Design the rear wall of the recess in which a stacker's tiller stands. It closes off the electrics behind, ties the recess's two sides together and holds down the front of the hood. One a truck, 120 a year, indoors.

From the fork heel (nose negative) and the floor: the sides' inner faces are 109 mm either side of the middle, and their rear edges are at x = −597. The tiller's shelf ends at x = −600, between z = 690 and 702. The hood's roof slopes at 11°; its underside, carried on to x = −600, is at z = 1,125 there and rises toward the forks. The roof is cut out over the recess and begins at x = −593. Its two M5 screws come down at x = −577, 80 mm either side of the middle.

A service charging socket is fitted from the nose side at z = 1,070, 60 mm left of the middle. Its body is 34 in diameter, and two M4 screws sit 52 apart on a level line.

Wall and hood support can be one bent sheet, so there is no separate bracket to line up. I use 3 mm S235, cut by laser and bent once.

The wall is 218 wide, which fits between the sides, and stands with its nose-side face at −600, where the shelf's edge meets it. It reaches down to 690, so the shelf welds to it over its full 12 mm.

At the top the sheet turns back by 79°. The flange then lies at the roof's 11° and reaches 37 mm back from the wall's face; its last 30 mm touch the roof flat. Two 6.4 mm holes take clinch nuts for the M5 screws, since a fitter can't hold a nut under a closed hood.

The socket gets a 34.5 mm hole. Its M4 screws go straight into the sheet, where 3 mm gives about four turns, enough for a plug's push and pull. After welding it is powder-coated.

CAD program (CadQuery, mm):

```python
"""Well back."""

import math
import cadquery as cq

CLINCH_HOLE = 6.4  # for an M5 clinch nut


def tan(degrees):
    return math.tan(math.radians(degrees))


SKIN = 1.5  # red covers
RIDGE_X = -377
RIDGE_Z = 1168
HOOD_FRONT = 11
WELL_HALF = 109
WELL_BACK = -597
WELL_BACK_T = 3
WELL_Z0 = 690
SERVICE_Y = 60
SERVICE_Z = 1070
SERVICE_D = 34
SERVICE_HOLES = 52


def hood_z(x):
    """Underside of the hood's roof."""
    return RIDGE_Z - (RIDGE_X - x) * tan(HOOD_FRONT)


HOOD_UP = (-tan(HOOD_FRONT), 0, 1)

ROOF_SCREWS = cq.Workplane(
    cq.Plane(origin=(WELL_BACK + 20, 0, hood_z(WELL_BACK + 20)), xDir=(0, 1, 0), normal=HOOD_UP)
).workplane(offset=SKIN)
SERVICE_SOCKET = cq.Workplane("YZ", origin=(WELL_BACK - WELL_BACK_T, SERVICE_Y, SERVICE_Z))  # in the tiller well's back

# Section of the bent sheet: the outer skin, then back along the inner one
slope = math.radians(HOOD_FRONT)
front = WELL_BACK + 34
rear = WELL_BACK - WELL_BACK_T
outer_bend = (rear, hood_z(rear))
inner_bend = (WELL_BACK, hood_z(WELL_BACK) - WELL_BACK_T / math.cos(slope))

part = (
    cq.Workplane("XZ", origin=(0, WELL_HALF, 0))
    .polyline([
        (front, hood_z(front)),
        outer_bend,
        (rear, WELL_Z0),
        (WELL_BACK, WELL_Z0),
        inner_bend,
        (front + WELL_BACK_T * math.sin(slope), hood_z(front) - WELL_BACK_T * math.cos(slope)),
    ])
    .close()
    .extrude(2 * WELL_HALF)
    .edges(cq.selectors.NearestToPointSelector((outer_bend[0], 0, outer_bend[1])))
    .fillet(2 * WELL_BACK_T)
    .edges(cq.selectors.NearestToPointSelector((inner_bend[0], 0, inner_bend[1])))
    .fillet(WELL_BACK_T)
)

part = (
    part.copyWorkplane(ROOF_SCREWS)
    .pushPoints([(-80, 0), (80, 0)])
    .circle(CLINCH_HOLE / 2)
    .cutBlind(-8)
)

part = (
    part.copyWorkplane(SERVICE_SOCKET)
    .pushPoints([(0, 0)])
    .circle((SERVICE_D + 0.5) / 2)
    .cutBlind(WELL_BACK_T)
    .copyWorkplane(SERVICE_SOCKET)
    .pushPoints([(-SERVICE_HOLES / 2, 0), (SERVICE_HOLES / 2, 0)])
    .circle(4 / 2)
    .cutBlind(WELL_BACK_T)
)

result = part
```
